We need a pulley that drives the inner half of a flipper's belt from the track's drive shaft on a small tracked robot. Distances run outward from the outer face of the track wheel's web.

The shaft's pilot, 51.9 mm across, stands out 5 mm. Six 8 mm metal sleeves on a 65 mm circle, cut to suit you, carry M5 screws, with a 75 mm ring under their heads. The track wheel leaves a clear way 134 mm across as far as its edge at 32 mm.

The T10 belt lies from 36 to 71 mm and must move 520 mm a turn. A guide rib inside its middle, 6 mm wide and 4 mm high, keeps it in line. A flipper plate turns separately under that rib, and like it lies from 50.5 to 56.5 mm. That plate's hub reaches in to 11.7 mm: 52 mm across down to 40.5 mm, then 32 mm.

Peak torque is 24 N m, in wet grit. Twenty a year.

A T10 belt that moves 520 mm a turn needs 52 teeth, so the rim is 163.6 mm across. It has to start outside the track and end before the flipper plate. That leaves room for 13.5 mm of width, from 36 to 49.5 mm, 1 mm short of the plate and of the belt's rib.

The drive comes from deep inside the track wheel, so the pulley is a cup. A 9 mm floor with a 52 mm bore sits on the pilot, and an 84 mm neck with a 4 mm wall leads out to the rim. The 76 mm inside takes the screws' ring and lets the flipper's hub turn freely.

I turn it from PA6, which is light and doesn't rust, and mill the tooth gaps; twenty a year don't pay for a mould. The sleeves drive it: 24 N m on six at 32.5 mm radius is 123 N each, or 1.7 MPa on the nylon. Eight 26 mm windows lighten the 5 mm web.

CAD program (FreeCAD, mm):

```python
"""Flipper pulley."""

import math
import FreeCAD as App
import Part
from FreeCAD import Vector

LEAD = 0.5  # lead-in chamfer
TRACK_PITCH = 20
TRACK_TEETH = 26
TRACK_OUT = 134
WEB, WHEEL_BORE, WHEEL_PCD, WHEEL_SCREWS = 6, 52, 65, 6
WHEEL_SLEEVE = 8
BELT_PITCH = 10
BELT_W = 35
BELT_IN = 173
FLIPPER_TEETH = TRACK_TEETH * TRACK_PITCH // BELT_PITCH  # 52: flipper belt and track both run 520 mm a turn
BELT_GAP = (6.8, 4.2, 3.2, 1.6)
FLIPPER_R = 81.8
RIB_WAY = 8
FLIPPER_HOLE, FLIPPER_HOLE_R, FLIPPER_HOLES, FLIPPER_WEB = 26, 58, 8, 5
RIM_W = (BELT_W - RIB_WAY) / 2
PULLEY_IN = TRACK_OUT + WEB / 2
PULLEY_NECK, PULLEY_WALL, PULLEY_FLOOR = 84, 4, 9


def corners(points):
    """A closed outline as (point, arc middle or None) pairs. A third number chamfers that corner, or rounds it if negative."""
    out = []
    for before, here, after in zip(points[-1:] + points[:-1], points, points[1:] + points[:1]):
        size, p = here[2] if len(here) > 2 else 0, Vector(here[0], here[1], 0)
        if not size:
            out.append((p, None))
            continue
        a = (Vector(before[0], before[1], 0) - p).normalize()
        b = (Vector(after[0], after[1], 0) - p).normalize()
        half = a.getAngle(b) / 2
        back = size if size > 0 else -size / math.tan(half)
        middle = None if size > 0 else p + (a + b).normalize() * (-size / math.sin(half) + size)
        out += [(p + a * back, None), (p + b * back, middle)]
    return out


def outline(points):
    ends = corners(points)
    edges = []
    for (a, _), (b, mid) in zip(ends[-1:] + ends[:-1], ends):
        curve = Part.Arc(a, mid, b) if mid is not None else Part.LineSegment(a, b)
        edges.append(curve.toShape())
    return Part.Face(Part.Wire(edges))


def half_section(points):
    """(radius, z) points as a face to revolve about Z."""
    return outline(points).rotated(Vector(0, 0, 0), Vector(1, 0, 0), 90)


def ring(diameter, count, start=0):
    return [(diameter / 2 * math.cos(a), diameter / 2 * math.sin(a)) for a in (math.radians(start + 360 * k / count) for k in range(count))]


def holes(d, z0, z1, points):
    """Cutters through a web from z0 to z1, 1 mm longer at both ends."""
    return [Part.makeCylinder(d / 2, z1 - z0 + 2, Vector(x, y, z0 - 1)) for x, y in points]


def pulley_gaps(radius, teeth, gap, z0, z1):
    wide, narrow, deep, corner = gap
    flare = wide / 2 + (wide - narrow) / 2 / deep
    face = outline([(radius + 1, -flare), (radius + 1, flare), (radius - deep, narrow / 2, -corner), (radius - deep, -narrow / 2, -corner)])
    one = face.translated(Vector(0, 0, z0)).extrude(Vector(0, 0, z1 - z0))
    return [one.rotated(Vector(0, 0, 0), Vector(0, 0, 1), 360 * k / teeth) for k in range(teeth)]


def flipper_rim(z):
    """Cutters for the T10 gaps and the windows of a flipper wheel or pulley whose rim starts at z."""
    gaps = pulley_gaps(FLIPPER_R, FLIPPER_TEETH, BELT_GAP, z - 1, z + RIM_W + 1)
    return gaps + holes(FLIPPER_HOLE, z, z + FLIPPER_WEB, ring(2 * FLIPPER_HOLE_R, FLIPPER_HOLES, 15))


def dished_rim(z):
    return [(FLIPPER_R, z), (FLIPPER_R, z + RIM_W), (FLIPPER_R - 7, z + RIM_W, LEAD), (FLIPPER_R - 9.5, z + FLIPPER_WEB, 1)]


PULLEY_RIM, PULLEY_CUP = BELT_IN - PULLEY_IN, PULLEY_NECK / 2 - PULLEY_WALL
FLIPPER_PULLEY = [(WHEEL_BORE / 2, 0, LEAD), (PULLEY_NECK / 2, 0, LEAD), (PULLEY_NECK / 2, PULLEY_RIM, -2), *dished_rim(PULLEY_RIM), (PULLEY_CUP, PULLEY_RIM + FLIPPER_WEB, 1), (PULLEY_CUP, PULLEY_FLOOR), (WHEEL_BORE / 2, PULLEY_FLOOR, LEAD)]


def make_flipper_pulley():
    """Screwed to the drive shaft with the front main wheel; it drives the inner half of the flipper belt."""
    pulley = half_section(FLIPPER_PULLEY).revolve(Vector(0, 0, 0), Vector(0, 0, 1), 360)
    pulley = pulley.cut(flipper_rim(PULLEY_RIM))
    pulley = pulley.cut(holes(WHEEL_SLEEVE, 0, PULLEY_FLOOR, ring(WHEEL_PCD, WHEEL_SCREWS)))
    return pulley


result = make_flipper_pulley()
Part.show(result)
```
